The operator sets the turning speed of a laboratory flask with this knob, on a panel that leans almost upright.

1. It fits a potentiometer with a 6 mm D shaft, flat 1 mm deep. The shaft stands 11 mm out of the panel, and the flat runs from 1 mm to the end.
2. It turns through 270 degrees against about 15 N mm, and must not slip or pull off.
3. A film 0.25 mm thick covers the panel; the knob must not rub on it.
4. A display window begins 24 mm from the shaft's axis.
5. Gloved fingers use it, and it is wiped with ethanol.
6. Yearly need: 1,000.

Fifteen newton millimetres is little, so comfort sets the size: a grip tapering from 23 to 21 mm, over a 30 mm skirt that stays 9 mm clear of the display. At the grip's radius the finger force is under 1.5 N.

The D bore is 10 mm deep. The shaft's end meets its bottom and holds the skirt 1 mm off the panel, clear of the film. An M2 set screw from the side bears on the flat and keeps the knob on.

It is moulded in ABS, parted at the skirt. A solid knob 13 mm high would sink as it cools, so I core it out between hub and grip and leave the top 2 mm thick. One 4 mm web bridges that hollow and gives the set screw its thread, which is tapped after moulding.

The part in CadQuery (millimetres):

```python
"""Speed knob. z = 0 is the skirt's underside, 1 mm off the panel; z points away from the panel."""

from math import sqrt
import cadquery as cq

KNOB_SCREW = (10, 0, 7)


def speed_knob_moulding():
    outline = (
        cq.Sketch()
        .polygon([(0, 0), (15, 0), (14.9, 2), (11.5, 4), (10.5, 13), (0, 13), (0, 0)])
        .vertices(cq.selectors.BoxSelector((10, 3, -1), (12, 14, 1)))
        .fillet(2)
    )
    knob = cq.Workplane("XZ").placeSketch(outline).revolve(360, (0, 0, 0), (0, 1, 0))
    cavity = (
        cq.Workplane("XZ")
        .polyline([(5, 0), (12, 0), (9.4, 2), (8.5, 11), (5.2, 11)])
        .close()
        .revolve(360, (0, 0, 0), (0, 1, 0))
    )
    # web for the set screw
    web = (
        cq.Workplane("YZ")
        .polyline([(-2, 0), (2, 0), (2.15, 11), (-2.15, 11)])
        .close()
        .extrude(16)
    )
    return knob.cut(cavity.cut(web)).cut(d_shaft(6.3, 0, 10, draft=0.5))


def d_shaft(d, z0, z1, draft=0):
    """A D shape of diameter d, its flat 1 mm deep and toward +x. At 6.3 mm it cuts the bore for the 6 mm shaft."""
    flat = d / 2 - 1
    half = sqrt((d / 2) ** 2 - flat**2)
    return (
        cq.Workplane("XY", origin=(0, 0, z0))
        .moveTo(flat, half)
        .threePointArc((-d / 2, 0), (flat, -half))
        .close()
        .extrude(z1 - z0, taper=draft)
    )


# set screw hole, from the outside into the shaft bore
screw_hole = (
    cq.Workplane("YZ", origin=KNOB_SCREW)
    .workplane(offset=-9)
    .circle(1)
    .extrude(15)
)

result = speed_knob_moulding().cut(screw_hole)
```
